- First gear on a small motor in a toy's gearbox.
- Datum: the motor's front face. A boss stands 1.6 mm out of it; the 2 mm knurled shaft ends at 9.4 mm.
- It drives a 42-tooth wheel of module 0.5, 20° pressure angle and profile shift -0.4, at 13 mm between centres. That wheel's teeth lie from 3.8 to 6.3 mm.
- It runs at up to 15,000 rpm both ways, with 2.1 mN m when stalled. It must never slip on the shaft.
- Greased, closed housing.
- 200,000 a year.

A 13 mm centre distance at module 0.5 makes 52 teeth in all, so this gear has 10. So few teeth would be undercut at the root; a profile shift of +0.4 nearly removes that and matches the wheel's -0.4.

The tooth load is small, 2.1 mN m / 2.5 mm = 0.84 N, so moulded acetal is enough, and it runs quietly at this speed.

The grip on the shaft matters more. The bore is 1.92 mm, pressed over the 2 mm knurl, with 1.1 mm of wall left under the tooth roots. The mesh needs only 2.5 mm of length, but the pinion is 5.5 mm long to give the press fit more hold. Both ends of the bore have a lead-in, so it starts straight.

The model, in build123d:

```python
"""Twist pinion. z = 0 is its end toward the motor, 2.4 mm out from the motor's front face; +z points to the shaft's tip."""

import math
from build123d import *

PINION_TEETH, SHIFT, BACKLASH = 10, 0.4, 0.16  # profile shift of every pinion, taken off its wheel; backlash in modules
PINION_L, PINION_BORE = 5.5, 1.92  # pressed onto the motor shaft's knurl
TWIST_MODULE = 0.5


def sin(a):
    return math.sin(math.radians(a))


def cos(a):
    return math.cos(math.radians(a))


def tan(a):
    return math.tan(math.radians(a))


def flat(points, plane=Plane.XY):
    """A face through corners given in a plane."""
    return Face(Wire.make_polygon([plane.from_local_coords(p) for p in points]))


def turned(profile, x=0.0, y=0.0):
    """A profile of (radius, z), revolved about an upright axis."""
    return Solid.revolve(flat(profile, Plane.XZ), 360, Axis.Z).translate((x, y, 0))


def teeth(module, count):
    """A 20 degree involute wheel with a tooth on +x. Pinions are shifted out and their wheels in."""
    shift = SHIFT if count == PINION_TEETH else -SHIFT
    pitch = module * count / 2
    base, root, tip = pitch * cos(20), pitch + module * (shift - 1.25), pitch + module * (shift + (0.85 if shift > 0 else 1))
    involute = lambda r: math.sqrt((r / base) ** 2 - 1) - math.acos(base / r)
    half = lambda r: math.degrees(module * (math.pi / 2 + 2 * shift * tan(20) - BACKLASH * (0.25 if shift > 0 else 0.75)) / (2 * pitch) + involute(pitch) - involute(max(r, base)))
    start, edges = max(root, base), []
    for k in range(count):
        at = lambda r, side, k=k: Vector(r * cos(360 * k / count + side * half(r)), r * sin(360 * k / count + side * half(r)))
        for side in (-1, 1):
            edges.append(Edge.make_three_point_arc(at(start, side), at((start + tip) / 2, side), at(tip, side)))
            if start > root:
                edges.append(Edge.make_line(at(root, side), at(start, side)))
        edges += [Edge.make_line(at(tip, -1), at(tip, 1)), Edge.make_line(at(root, 1), at(root, -1, k + 1))]
    return Face(Wire(edges))


def through_bore(d, z0, z1):
    """A bore with a lead-in at both ends."""
    return turned([(0, z0), (d / 2 + 0.2, z0), (d / 2, z0 + 0.2), (d / 2, z1 - 0.2), (d / 2 + 0.2, z1), (0, z1)])


module = TWIST_MODULE

with BuildPart() as gear:
    extrude(teeth(module, PINION_TEETH), PINION_L, (0, 0, 1))
    add(through_bore(PINION_BORE, 0, PINION_L), mode=Mode.SUBTRACT)

result = gear.part
```
